A cryocooler's stainless gas pipe, 12 mm outside, plugs 15 mm deep into an inlet block. It needs a small flange that holds it there and presses on its seal. Flange and pipe stay together for life, while the joint to the block is opened every 18 months.

Take the pipe's centreline and the block's face as origin. A 12 x 2 mm O-ring lies round the pipe in a pocket in the block, 17.5 mm across and 1.5 mm deep. The block has two M4 threads, 12 mm either side of the pipe.

At right angles to the line of those screws, a valve cover's face lies 10 mm from the centreline. The pipe starts to bend 9 mm out from the block.

The gas is helium at 22 bar, at room temperature. 300 are needed yearly.

The width is nearly settled by the surroundings. It must cover the 17.5 mm O-ring pocket and stay within 10 mm of the centreline on the cover's side. I make it 19 mm, which leaves 0.5 mm to the cover. With two screws in line, a 34 mm long plate with round ends is enough.

Pressure over the pocket pushes with 2.2 × 240 = 530 N, so each screw holds 265 N. Across the pipe hole only 6.9 mm of width is left. At 6 mm thick, and with the full 12 mm lever, that section sees 265 × 12 / 41 = 77 MPa, against a yield of 205 for 304. It also leaves 3 mm of straight pipe before the bend.

The plate is milled from 304 and brazed to the pipe. Its 12.1 mm hole gives the 0.05 mm gap each side that draws the filler in. Two 4.5 mm holes clear the M4 screws.

CAD program (OpenSCAD, mm):

```openscad
// Pipe flange.

$fn = 96;

clear_m4 = 4.5;
braze_play = 0.1;
pipe_d = 12;
pipe_flange_l = 34;
pipe_flange_w = 19;
pipe_flange_span = 12;
pipe_flange_t = 6;
eps = 0.01;

module slot_overall(l, w) {
    hull()
        for (x = [-1, 1])
            translate([x * (l - w) / 2, 0])
                circle(d = w);
}

module through(d) {
    translate([0, 0, -eps])
        cylinder(d = d, h = pipe_flange_t + 2 * eps);
}

difference() {
    linear_extrude(pipe_flange_t)
        slot_overall(pipe_flange_l, pipe_flange_w);
    through(pipe_d + braze_play);
    for (a = [0, 180])
        rotate([0, 0, a])
            translate([pipe_flange_span, 0, 0])
                through(clear_m4);
}
```
